Design the middle body of a 60 mm square servo gearmotor. It joins gears to motor and leads off the motor's heat. Datum: its front joint face; distances run rearward. Angles and coordinates are seen from the rear, counterclockwise from the right.

- Ring gear: spigot 51.97 mm, 23 mm long, with its own O-ring. Four M3 screws at radius 29 mm, 61° and every 90°; 3 mm dowel at radius 29 mm, 29°.
- Bearing 30 x 42 x 7 from 29 mm, pushed rearward; 640 N radial.
- Rotor seal 16 x 24 x 3 from 37 mm.
- Stator stack: 52.09 mm across, from 50 to 95 mm, held without play hot or cold. Windings stand out about 7 mm in front, within 50 mm diameter. A 2.9 mm key at the top, from 98 mm, clocks it.
- Rear housing: joint at 92 mm, bore 56 mm; four M3 at radius 34 mm, 45°; dowel at (17, −26).
- M5 machine bolts at radius 35 mm, 45°, need head and key room at the front.
- 160 V motor: earth comes in through the rear housing's screws and goes on through the front ones.
- IP65; 1,500 a year.

But for the front corners and the rear spigot, the outside is one square section, so a length of 6063 extrusion gives it without a casting tool. Everything that must be true is bored from the two ends, and a wall between gears and motor carries the bearing and seal.

The stator seat is 52 mm, so the stack goes in with 0.09 mm of interference, hot, on epoxy. The seat stops 3 mm short of the rear joint and opens to 52.2 mm. That guides the stack and keeps the shrink stress off the spigot, which has only 1.15 mm of wall under its O-ring groove.

A notch 3 mm wide in the spigot's end takes the stator's key. For the machine bolts, each front corner has a scoop 16 mm wide with a ball end. It leaves 2 mm of wall to the gear room. Reliefs in the seats' corners let bearing and stack lie flat. Anodising protects the outside; the eight M3 threads are masked from it and stay bare, as earth passes through their screws.

The model, in CadQuery:

```python
"""Main housing.

z runs rearward from the gearmotor's mounting face, and y points up. The front joint face, the brief's datum, is at z = 18.
"""

import math
import cadquery as cq

FRAME = 60
HALF = FRAME / 2
CORNER = 3.5                        # chamfer on the long edges
FLANGE_D = 80
COLLAR_END = 18                     # the ring gear's collar lies between flange and housing
RELIEF_D, RELIEF_END, RELIEF_RUNOUT = 68, 64, 68
SCOOP_D, SCOOP_R, SCOOP_END = 16, 36, 55    # key room for the mounting bolts: ball, its distance from the axis, its last centre
GROOVES, GROOVE_W, GROOVE_DEPTH = (-14, -10, 10, 14), 1.5, 0.6
SEAM = 110
SLIP = 0.03
NOTCHED_SLIP = 2 * SLIP                 # on the diameter: the rear spigot, which is notched after turning, and springs a little
EDGE, LEAD = 0.3, 0.6                   # edge break, lead-in
CORD_GROOVE_W = 1.3
CORD_GROOVE = 0.75
PITCH = {2: 0.4, 2.5: 0.45, 3: 0.5, 5: 0.8}
DOWEL_D = 3
TEETH_END = 41
REAR_BEARING, REAR_BEARING_AT = (30, 42, 7), 47         # 6806
ROTOR_SEAL, ROTOR_SEAL_AT = (16, 24, 3), 55             # a light lip without a spring, for grease
CARRIER_END = REAR_BEARING_AT + REAR_BEARING[2]
STATOR_D = 52
STACK_START = 68
SHEET_T = 0.5
SHEETS = 90
STACK_L = SHEETS * SHEET_T
STACK_END = STACK_START + STACK_L
RING_SKIRT = 3
CLOCK_W = 3
RING_D = 52
SPIGOT_D = 56
SPIGOT_L = 8
WALL_END, WINDING_ROOM_D = 59, 50.6     # the room clears the windings' front end
STATOR_SEAT_END, STATOR_ENTRY_D = SEAM - 3, STATOR_D + 0.2      # the wider entry guides the stack, and keeps the shrink off the spigot


def polar(radius, angle):
    return radius * math.cos(math.radians(angle)), radius * math.sin(math.radians(angle))


def ring_of(radius, count, start=0):
    return [polar(radius, start + 360 / count * k) for k in range(count)]


def turn(point, angle):
    c, s = polar(1, angle)
    return point[0] * c - point[1] * s, point[0] * s + point[1] * c


FLANGE_SCREWS, FRONT_DOWEL = ring_of(29, 4, 61), polar(29, 29)
TIE_SCREWS, REAR_DOWEL = ring_of(34, 4, 45), (17, -26)
HOUSING_TAP = (3, 8)
TIE_TAP = (3, 9)
DOWEL_DEPTH = 5                         # in the main housing
CLOCK_DEPTH = SEAM + SPIGOT_L - STACK_END - RING_SKIRT + 0.2
ROTOR_SEAL_END = ROTOR_SEAL_AT + ROTOR_SEAL[2]
HOUSING_RELIEF = [(RELIEF_D, COLLAR_END), (RELIEF_D, RELIEF_END)]
HOUSING_SPIGOT = [(SPIGOT_D - NOTCHED_SLIP, SEAM), (SPIGOT_D - NOTCHED_SLIP, SEAM + SPIGOT_L, LEAD)]
HOUSING_GEAR_ROOM = [(RING_D, COLLAR_END, LEAD), (RING_D, TEETH_END + 1), (REAR_BEARING[1], TEETH_END + 1, LEAD), (REAR_BEARING[1], CARRIER_END),
                     (39, CARRIER_END), (39, ROTOR_SEAL_AT), (ROTOR_SEAL[1], ROTOR_SEAL_AT, LEAD), (ROTOR_SEAL[1], ROTOR_SEAL_END),
                     (21.5, ROTOR_SEAL_END), (21.5, WALL_END)]
HOUSING_MOTOR_ROOM = [(WINDING_ROOM_D, WALL_END), (WINDING_ROOM_D, STACK_START), (STATOR_D, STACK_START), (STATOR_D, STATOR_SEAT_END - EDGE),
                      (STATOR_ENTRY_D, STATOR_SEAT_END), (STATOR_ENTRY_D, SEAM + SPIGOT_L, LEAD)]
HOUSING_GROOVE = (SPIGOT_D - 2 * CORD_GROOVE, SEAM + 3, CORD_GROOVE_W)
STATOR_RELIEF = (STATOR_D + 0.6, STACK_START, 0.9)
UNDERCUT, UNDERCUT_W = 0.2, 0.9         # takes the tool's radius out of the bearing seat's corner, so that the bearing lies on the shoulder
REAR_SEAT_RELIEF = (REAR_BEARING[1] + UNDERCUT, CARRIER_END - UNDERCUT_W, UNDERCUT_W)


def bevelled(corners):
    """The points of a closed outline whose corners (a, b, chamfer) are cut off."""
    points = []
    for k, (a, b, *chamfer) in enumerate(corners):
        if not chamfer:
            points.append((a, b))
            continue
        for other in corners[k - 1], corners[(k + 1) % len(corners)]:
            share = chamfer[0] / math.dist((a, b), other[:2])
            points.append((a + (other[0] - a) * share, b + (other[1] - b) * share))
    return points


def half_section(outside, inside=None):
    """The section to revolve about z between an outside and an inside outline; solid if there is no inside."""
    inside = inside or [(0, outside[0][1]), (0, outside[-1][1])]
    corners = [(d / 2, *rest) for d, *rest in outside + inside[::-1]]
    return cq.Workplane("XZ").polyline(bevelled(corners)).close()


def room_section(inside):
    """The section to revolve for a bored room, with the lead-ins at its mouths."""
    first, last = inside[0], inside[-1]
    front = [(first[0] + 2 * first[2], first[1]), (first[0], first[1] + first[2])] if len(first) > 2 else [first]
    back = [(last[0], last[1] - last[2]), (last[0] + 2 * last[2], last[1])] if len(last) > 2 else [last]
    return half_section(front + inside[1:-1] + back)


def groove_section(groove, open_to=FLANGE_D):
    root, start, width = groove
    small, large = sorted((root, open_to))
    return half_section([(large, start), (large, start + width)], [(small, start), (small, start + width)])


def drill_point(d, angle=118):
    return d / 2 / math.tan(math.radians(angle / 2))


def tap_drill(thread, depth):
    """Diameter and depth of the hole under a blind thread."""
    return thread - PITCH[thread], depth + 3 * PITCH[thread]


def drilling(*steps, point=118, chamfer=EDGE):
    """What drills take away below z = 0: steps (diameter, depth), a chamfer at the mouth and the drill's point."""
    first = steps[0][0]
    outline = [(first + 2 * chamfer, 0), (first, -chamfer)] if chamfer else [(first, 0)]
    for (d, depth), following in zip(steps, [*steps[1:], None]):
        outline += [(d, -depth)] + ([(following[0], -depth)] if following else [])
    return half_section(outline, [(0, 0), (0, -depth - drill_point(d, point))]).revolve()


def tapping(thread, depth):
    return drilling((thread, depth), tap_drill(thread, depth), chamfer=0.2)


def reaming(d, depth):
    return drilling((d, depth), (d - 0.2, depth + 1))


def from_rear(tool, z, spots):
    return (
        cq.Workplane("XY", origin=(0, 0, z))
        .pushPoints(spots)
        .eachpoint(lambda loc: tool.val().moved(loc), useLocalCoordinates=True)
    )


def from_front(tool, z, spots):
    return from_rear(tool.rotate((0, 0, 0), (1, 0, 0), 180), z, spots)


def profile_outline():
    """The extruded section: grooves on every side and chamfered corners."""
    points = []
    for side in range(4):
        edge = [(HALF, CORNER - HALF)]
        for at in GROOVES:
            edge += [(HALF, at - GROOVE_W / 2), (HALF - GROOVE_DEPTH, at - GROOVE_W / 3), (HALF - GROOVE_DEPTH, at + GROOVE_W / 3), (HALF, at + GROOVE_W / 2)]
        edge += [(HALF, HALF - CORNER)]
        points += [turn(p, 90 * side) for p in edge]
    return points


beyond = FLANGE_D + 6
housing = (
    cq.Workplane("XY", origin=(0, 0, COLLAR_END))
    .polyline(profile_outline())
    .close()
    .extrude(SEAM + SPIGOT_L - COLLAR_END)
    .intersect(half_section(HOUSING_RELIEF + [(beyond, RELIEF_RUNOUT + 2), (beyond, SEAM)] + HOUSING_SPIGOT).revolve())
    .cut(groove_section(HOUSING_GROOVE).revolve())
    .cut(room_section(HOUSING_GEAR_ROOM + HOUSING_MOTOR_ROOM).revolve())
    .cut(groove_section(STATOR_RELIEF, WINDING_ROOM_D).revolve())
    .cut(groove_section(REAR_SEAT_RELIEF, REAR_BEARING[0]).revolve())
)

scoops = ring_of(SCOOP_R, 4, 45)
housing = (
    housing
    .cut(cq.Workplane("XY").pushPoints(scoops).circle(SCOOP_D / 2).extrude(SCOOP_END))
    .cut(cq.Workplane("XY", origin=(0, 0, SCOOP_END)).pushPoints(scoops).sphere(SCOOP_D / 2))
)

housing = (
    housing
    .cut(from_front(tapping(*HOUSING_TAP), COLLAR_END, FLANGE_SCREWS))
    .cut(from_rear(tapping(*TIE_TAP), SEAM, TIE_SCREWS))
    .cut(from_front(reaming(DOWEL_D, DOWEL_DEPTH), COLLAR_END, [FRONT_DOWEL]))
    .cut(from_rear(reaming(DOWEL_D, DOWEL_DEPTH), SEAM, [REAR_DOWEL]))
)

# this notch clocks the stator
notch = cq.Workplane("XY", origin=(0, SPIGOT_D / 2, SEAM + SPIGOT_L)).box(CLOCK_W, SPIGOT_L, 2 * CLOCK_DEPTH)

result = housing.cut(notch)
```
